Design the push rod of a hand-held vaccination syringe, 100,000 a year, which links lever and piston for up to 2,000 strokes a day and is boiled. Measured back from the piston's 5 mm shoulder, which carries a 3.6 × 10 mm knurled spigot, the lever's seat takes hold at 75.5 mm: its cross slot is 4.8 × 15.6 mm, with a 7.4 mm rod opening and a floor at 79.3 mm, and it tilts 19.7°, slides 3.5 mm, pushes with 232 N and pulls with 52 N. The dose sleeve has 15 mm of M7 × 1 thread, then an 8.05 mm bore to 43 mm from its front end, which lies 2.5 mm ahead of the shoulder at 1.0 mL, moves back 23.4 mm for 0.1 mL and must stop 0.4 mm later; a 5.5 × 1.5 mm silicone O-ring holds the setting, and our moulds form at most 20 mm of thread.

The rod is injection moulded in acetal, which bears boiling and cuts cleanly. Its M7 × 1 thread is 33.5 mm long, too long for the moulds, so it is cut on the lathe. That length keeps about 12.5 mm engaged at both ends of the scale. A 7.3 mm collar, 36.3 mm from the front, meets the step behind the sleeve's thread 0.4 mm past the smallest dose.

The O-ring's groove is 5.5 mm across, which squeezes its 1.5 mm cord by 15%. Cores hollow the rod from both ends but leave 5 mm solid under this groove. The front hole is reamed to 3.52 mm, so the spigot presses in with 0.08 mm of interference.

Two trunnions of about 4.5 mm swivel and slide in the slot. When pushed, the rounded head bears on the seat's floor as well. Even if the trunnions took all 232 N, their roots would see 116 × 2.05 / 8.9 = 27 MPa.

The model, in CadQuery:

```python
"""Push rod."""

import cadquery as cq

SLEEVE_X = 86.5
ROD_X = 89
STROKE = 26
LEAST_DOSE = 0.1
SPIGOT_D, SPIGOT_L, SPIGOT_PRESS = 3.6, 10, 0.08  # cross-knurled and pressed into the rod
OVERRUN = 0.4  # the sleeve turns so far past both ends of the scale, to take up tolerances
ROD_D, ROD_ROUND, ROD_L, HEAD_W, HEAD_H = 7.3, 68.5, 75.5, 6.8, 7
TRUNNION_D = 4.5
TRUNNION_SPAN = 14.4
DOSE_THREAD = 7
DOSE_THREAD_L = 33.5
NUT_L = 15
ROD_NECK_D = 5.6
DOSE_TRAVEL = STROKE * (1 - LEAST_DOSE)
ROD_COLLAR = SLEEVE_X + NUT_L + DOSE_TRAVEL + OVERRUN - ROD_X  # stops the sleeve at the least dose
BRAKE_X = 38.6
BRAKE_D = 5.5
BRAKE_W = 2.1

r, neck, groove = ROD_D / 2, ROD_NECK_D / 2, (BRAKE_X - BRAKE_W / 2, BRAKE_X + BRAKE_W / 2)
socket = (SPIGOT_D - SPIGOT_PRESS) / 2

rod = (
    cq.Workplane("XY")
    .polyline([(0, 0), (0, DOSE_THREAD / 2), (DOSE_THREAD_L, DOSE_THREAD / 2), (DOSE_THREAD_L, neck), (ROD_COLLAR, neck),
               (ROD_COLLAR, r), (groove[0], r), (groove[0], BRAKE_D / 2), (groove[1], BRAKE_D / 2), (groove[1], r), (ROD_ROUND, r),
               (ROD_ROUND, 0)])
    .close()
    .revolve(360, (0, 0, 0), (1, 0, 0))
)

# cross head
head = (
    cq.Workplane("XZ")
    .moveTo(ROD_ROUND, -HEAD_H / 2)
    .lineTo(ROD_L, -HEAD_H / 2)
    .threePointArc((ROD_L + HEAD_H / 2, 0), (ROD_L, HEAD_H / 2))
    .lineTo(ROD_ROUND, HEAD_H / 2)
    .close()
    .extrude(HEAD_W / 2, both=True)
)
trunnions = (
    cq.Workplane("XZ", origin=(ROD_L, 0, 0))
    .circle(TRUNNION_D / 2 + 0.03)
    .extrude(TRUNNION_SPAN / 2, both=True, taper=0.6)
)

# the piston's socket, and cores from both ends
front_core = (
    cq.Workplane("XY")
    .polyline([(0, 0), (0, socket), (SPIGOT_L + 1, socket), (SPIGOT_L + 1, socket - 0.12), (BRAKE_X - 3, 1.4), (BRAKE_X - 3, 0)])
    .close()
    .revolve(360, (0, 0, 0), (1, 0, 0))
)
rear_core = (
    cq.Workplane("XY")
    .polyline([(BRAKE_X + 2, 0), (BRAKE_X + 2, 1.52), (ROD_L + r, 1.9), (ROD_L + r, 0)])
    .close()
    .revolve(360, (0, 0, 0), (1, 0, 0))
)

result = rod.union(head).union(trunnions).cut(front_core).cut(rear_core)
```
